Please design the cross member that carries the hose mast of a deck-spraying cart. It joins two welded steel frame rails, each 50 mm high, whose facing sides are 175 mm apart. Take the middle between them, at the rails' top level, as datum.

A 40 mm square mast socket is welded on top at the datum. Rain runs down inside it and must get out below. A 20 mm cable pole also stands here. It passes the top level 71 mm left of the datum, leans 1.7° toward the mast, and needs a floor 45 mm down to stand on.

The mast brings up to 115 N m of bending in any direction. The cart lives outdoors. We build 20 a year, one tie in each.

The tie has to join two 50 mm high rails, hold a mast and give a pole a floor 45 mm below its top. A 50 × 50 × 5 square tube in S235 does all three: its faces lie flush with the rails, and the inside of its lower wall is exactly that floor. It is sawn square to 175 mm, drilled, welded in and powder-coated with the frame.

Strength hardly matters. If each end takes half of 115 N m, the weakest section, at the pole's hole, has about 7,300 mm³ and sees 8 MPa.

A 22 mm hole in the top wall only, 71 mm left of the middle, takes the leaning 20 mm pole with play. It leaves 5.5 mm of wall to the tube's end, which the weld to the rail backs up. A 6 mm hole through both walls at the middle drains the mast socket onto the deck.

The model, in FreeCAD:

```python
"""Mast tie. z runs along the tube from the middle of its left end, and y points up; the datum between the rails, at their top level, is (0, 25, 87.5)."""

import FreeCAD as App
import Part
from FreeCAD import Vector

FRAME, FRAME_WALL, FRAME_Z = 50, 5, 231  # square tube and the height of its middle
MAIN_X = 112.5
DRAIN = 6
POLE_D = 20
POLE_FOOT = (-72, FRAME_Z - FRAME / 2 + FRAME_WALL)
Y = Vector(0, 1, 0)


def bore(origin, z, d, depth):
    """A hole from the origin down its z axis."""
    return Part.makeCylinder(d / 2, depth + 1, origin - z * depth, z)


def rounded_bar(w, h, r, length):
    bar = Part.makeBox(w, h, length, Vector(-w / 2, -h / 2, 0))
    corners = [e for e in bar.Edges if abs(e.BoundBox.ZLength - length) < 0.01]
    return bar.makeFillet(r, corners)


def box_section(w, h, wall, length):
    outer = rounded_bar(w, h, 2 * wall, length)
    inner = rounded_bar(w - 2 * wall, h - 2 * wall, wall, length)
    return outer.cut(inner)


half = MAIN_X - FRAME / 2
tube = box_section(FRAME, FRAME, FRAME_WALL, 2 * half)
tube = tube.cut(bore(Vector(0, FRAME / 2, half + POLE_FOOT[0] + 1), Y, POLE_D + 2, 2 * FRAME_WALL))
tube = tube.cut(bore(Vector(0, FRAME / 2, half), Y, DRAIN, FRAME))  # drains the mast

result = tube
Part.show(result)
```
